The tall back of a hall bench stands on two posts. This part is the side of the left one. Heights are from the seat's top, depths from the rear edge.

1. Seat below and crown above, at 1,280 mm, each have a cam bolt at depth 46 mm and dowels at 14 and 78 mm.
2. A stile, 60 mm wide and 18 mm thick, has its rear face at 92 mm. It offers bolts at heights 128, 640 and 1,152 mm, and dowels at 256 and 1,024 mm. Here and at seat and crown, the bolts stand out 34 mm, for 15 mm cams, and the 8 mm dowels 18.5 mm, all in line with the middle of the side's thickness.
3. Two steel plates rise along the inner face, centred at depths 11 and 81 mm, with holes at heights 35, 53 and 71 mm.
4. A person leaning back loads the post with 410 N at 400 mm high.
5. The outer face shows, and wet coats may touch it.
6. Pieces over 1,500 mm can't be packed.

The yearly need is 20,000.

Leaning gives 410 × 0.4 = 164 Nm at the foot. Taken by this board alone, edge on, 18 mm thick and 92 mm deep, that is about 6.5 MPa, well within MDF's strength. The stile adds more.

So the side is a plain strip, 1,280 × 92 × 18 mm, sawn, bored and varnished. It packs at full length.

Five cam bores open on the inner face: three along the front for the stile and one each for seat and crown. They are 14 mm deep and leave 4 mm, so the outer face stays clean. The cams at top and foot sit at mid-depth, where bending stress is lowest. At the foot, six pilots flank that cam and take the two plates near the front and rear edges, where they have the longest lever. Dowel holes in three edges keep the joints in line.

The model, in CadQuery:

```python
"""Left side, lying inner face up about its own middle, its top toward +x and its front edge toward +y.

Height above the seat is x + 640; depth from the rear edge is y + 46.
"""

import cadquery as cq

BOARD = 18
SLAB = 15
HEIGHT, UPPER_DEPTH = 1850, 110
SEAT_TOP = 522
COVE_H = 33
SIDE_DEPTH = UPPER_DEPTH - BOARD
SEAT_UNDER, TOP_UNDER = SEAT_TOP - SLAB, HEIGHT - SLAB
END_TOP, POST_TOP = SEAT_UNDER - COVE_H, TOP_UNDER - COVE_H
POST_H = POST_TOP - SEAT_TOP
POST_Z = SEAT_TOP + POST_H / 2
CAM_D = 15
CAM_H = 13.5
CAM_REACH = 34
DOWEL_D = 8
EDGE_DEPTH = 19
GRID = 32
TIP_ROOM = 0.5
CAM_DEPTH = CAM_H + TIP_ROOM
SMALL_PILOT = 2.5
PAN_SHORT = 15
STRIP_T = 3
PLATE_HOLES = (-90, -72, -54, 54, 72, 90)
PLATE_Z = END_TOP + 29
PLATE_SPREAD = 35


def around(middle, *steps):
    return [middle + way * step for step in steps for way in (-1, 1)]


length = POST_H
width = SIDE_DEPTH
thickness = BOARD

PINS_X = (0, *around(0, 16 * GRID))
CAMS = [(x, width / 2 - CAM_REACH) for x in PINS_X] + [(x, 0) for x in around(0, length / 2 - CAM_REACH)]
PAN_SCREWS = [(PLATE_Z + x - POST_Z, y) for x in PLATE_HOLES if x > 0 for y in around(0, PLATE_SPREAD)]

inner_face = cq.Workplane("XY", origin=(0, 0, thickness / 2))
front_edge = cq.Workplane("XZ", origin=(0, width / 2, 0))

board = (
    cq.Workplane("XY")
    .box(length, width, thickness)
    # cams and plate screws
    .copyWorkplane(inner_face)
    .pushPoints(CAMS)
    .hole(CAM_D, CAM_DEPTH)
    .copyWorkplane(inner_face)
    .pushPoints(PAN_SCREWS)
    .hole(SMALL_PILOT, PAN_SHORT - STRIP_T + TIP_ROOM)
    # cam pins and dowels in the front edge
    .copyWorkplane(front_edge)
    .pushPoints([(x, 0) for x in PINS_X])
    .circle(DOWEL_D / 2)
    .cutBlind(CAM_REACH)
    .copyWorkplane(front_edge)
    .pushPoints([(x, 0) for x in around(0, 12 * GRID)])
    .circle(DOWEL_D / 2)
    .cutBlind(EDGE_DEPTH)
)

# a cam pin between two dowels in each end
for way in (-1, 1):
    end = cq.Workplane("YZ", origin=(way * length / 2, 0, 0))
    board = (
        board.copyWorkplane(end)
        .circle(DOWEL_D / 2)
        .cutBlind(-way * CAM_REACH)
        .copyWorkplane(end)
        .pushPoints([(y, 0) for y in around(0, GRID)])
        .circle(DOWEL_D / 2)
        .cutBlind(-way * EDGE_DEPTH)
    )

result = board
```
